This part holds the upright edge of a glass sheet in a cabinet door, from behind. There are four a cabinet, so 12,000 a year.

The door member is pine, 19 mm thick. Its rear has a recess 494 mm long, 20.2 mm wide and 6 mm deep, starting at the edge of the window opening, with 3.5 mm radius inside corners. The glass weighs 1.06 kg and is 3 mm thick. Its rear face is level with the recess floor, and it reaches 6.5 mm in from the opening's edge. Its own deeper rebate goes 8 mm in, so there is solid wood only beyond that. When the door shuts, a shelf is 3 mm behind it. Broken glass must be replaceable at home, and the part is visible whenever the door stands open.

The glass has to come out again, so this is a screwed strip and not a glued bead. It is pine to match the door, 20 mm wide and 6 mm thick. It fills the recess flush with the door's back and stays clear of the shelf.

Its inner 6.5 mm bears on the glass. The screws stand 14 mm from the opening's edge, well past the 8 mm rebate, so they bite solid wood and can't touch the glass. Three of them, 190 mm apart, keep the thin strip flat. Their holes are 3.4 mm and countersunk to 6 mm, so the heads don't stand proud.

The strip is 487 mm long. That leaves 3.5 mm at each end, just enough for square-cut ends to clear the recess's round corners. It needs only sawing from planed strip, then drilling in a jig.

The part in FreeCAD (millimetres):

```python
"""Long retainer."""

import FreeCAD as App
import Part
from FreeCAD import Vector

STOCK = 19  # planed pine of rails, doors, mullions and drawer fronts
BAR = 35
BAR_T = 10
PANE_H = 136
REBATE = 8
GLASS_T = 3
RETAINER_W = 20
CORNER_R = 3.5
LIGHT_H = 3 * PANE_H + 2 * BAR
REBATE_DEEP = STOCK - BAR_T
RETAINER_T = REBATE_DEEP - GLASS_T
CLEARANCE = {3: 3.4, 3.5: 4, 4: 4.5}
STILE_SCREWS = (-190, 0, 190)
RETAINER_SCREW = 14

length = LIGHT_H + 2 * (REBATE - CORNER_R)
screws = STILE_SCREWS

result = Part.makeBox(length, RETAINER_W, RETAINER_T, Vector(-length / 2, 0, 0))
for x in screws:
    pos = Vector(x, RETAINER_SCREW, 0)
    result = result.cut(Part.makeCylinder(CLEARANCE[3] / 2, RETAINER_T, pos))
    result = result.cut(Part.makeCone(3, 0, 3, pos))

Part.show(result)
```
